- Right wall and roof of a square vacuum chamber that dries samples; 400 a year.
- Datum: chamber axis at the front rim; x right, y back, z up.
- The other half forms left wall and floor. Its edges lie at x -125 on the roof and x 125 on the floor.
- Outside: 314.3 mm square, to fit a front collar (rear face at y 18), two stiffening hoops 6.35 mm thick (centres y 184 and 352) and an end plate at y 511.
- Inside: shelf and standards need 302 mm of width.
- The door's silicone gasket seals on the front rim, which must be flat within 0.2 mm.
- Tubes, joined vacuum-tight: 19 mm at y 290, z 4 in the wall; 19 mm at x 0, y 63 and 12.7 mm at x 0, y 492 in the roof.
- Full vacuum, 0.101 N/mm², with walls near 300 °C. Air, water vapour and nitrogen.

Air pressure on hot steel sets the wall. At 300 °C, 304 stainless keeps a proof strength of about 110 MPa. Between hoops the wall spans 162 mm, so 4.76 mm bends at 0.5 x 0.101 x 162² / 4.76² = 59 MPa. Without the hoops it would span 310 mm and reach 214 MPa. The rear corner, which shares the end plate's bending, is worse: I estimate 90 MPa, still to be tested.

The half is laser-cut and folded twice, with a 6 mm inside radius. Its second bend leaves a 32 mm strip of floor. Both long seams therefore lie on flat wall, not in a corner, where a square tube bends most.

Welding pulls the front edge out of true. It is left 1.5 mm long and milled after welding, so that the gasket meets one flat face. Its edges are then rounded to 1 mm, because a sharp rim would cut the silicone.

The three holes are 0.3 mm wider than their tubes, a close fit for welding.

The model, in build123d:

```python
"""Chamber right half."""

from build123d import *

BORE, WALL, WALL_R = 304.8, 4.76, 6
HALF = BORE / 2 + WALL
RIM_Y, CHAMBER_DEPTH = 24, 511
RIM_R = 1
SEAM_X = 125  # the two halves meet near opposite corners, in seams that are dressed flush
SLIP = 0.15  # round a tube that is welded into a wall
STUB_D = 19
VALVE_Y, VALVE_UP = 314, 4
GAUGE_Y = 87
WELL_Y = 516
WELL_D = 12.7
Y = Vector(0, 1, 0)


def folded(points, thick, radius):
    """Section of bent stock: one face runs through the points, and the metal lies to its left."""
    path = [Vector(*p) for p in points]
    left = [(b - a).normalized().rotate(Axis.Z, 90) for a, b in zip(path, path[1:])]
    mitres = [left[0], *((a + b) / (1 + a.dot(b)) for a, b in zip(left, left[1:])), left[-1]]
    back = [p + m * thick for p, m in zip(path, mitres)]
    section = Face(Wire.make_polygon(path + back[::-1]))
    for p, q, a, b in zip(path[1:], back[1:], left, left[1:]):
        outer, inner = (p, q) if a.cross(b).Z > 0 else (q, p)
        for corner, r in ((outer, radius + thick), (inner, radius)):
            section = section.fillet_2d(r, [section.vertices().sort_by_distance(corner)[0]])
    return section


def chamber_half(side, stock=0):
    """A side wall with the floor (left) or the roof (right). Origin: the chamber's axis at the rim."""
    corners = [(SEAM_X, -HALF), (HALF, -HALF), (HALF, HALF), (-SEAM_X, HALF)]
    section = folded([(side * x, side * z) for x, z in corners], WALL, WALL_R)
    with BuildPart() as half:
        extrude(Plane.XZ.offset(stock) * section, stock + CHAMBER_DEPTH, dir=Y)
        if not stock:
            fillet(half.edges().group_by(Axis.Y)[0].sort_by(SortBy.LENGTH)[2:], RIM_R)
        with BuildSketch(Plane.YZ):
            with Locations((VALVE_Y - RIM_Y, VALVE_UP)):
                Circle(STUB_D / 2 + SLIP)
        extrude(amount=side * HALF, mode=Mode.SUBTRACT)
    return half.part


stock = 0

with BuildPart() as half:
    add(chamber_half(1, stock))
    with BuildSketch(Plane.XY.offset(HALF)):
        with Locations((0, GAUGE_Y - RIM_Y)):
            Circle(STUB_D / 2 + SLIP)
        with Locations((0, WELL_Y - RIM_Y)):
            Circle(WELL_D / 2 + SLIP)
    extrude(amount=-WALL, mode=Mode.SUBTRACT)

result = half.part
```
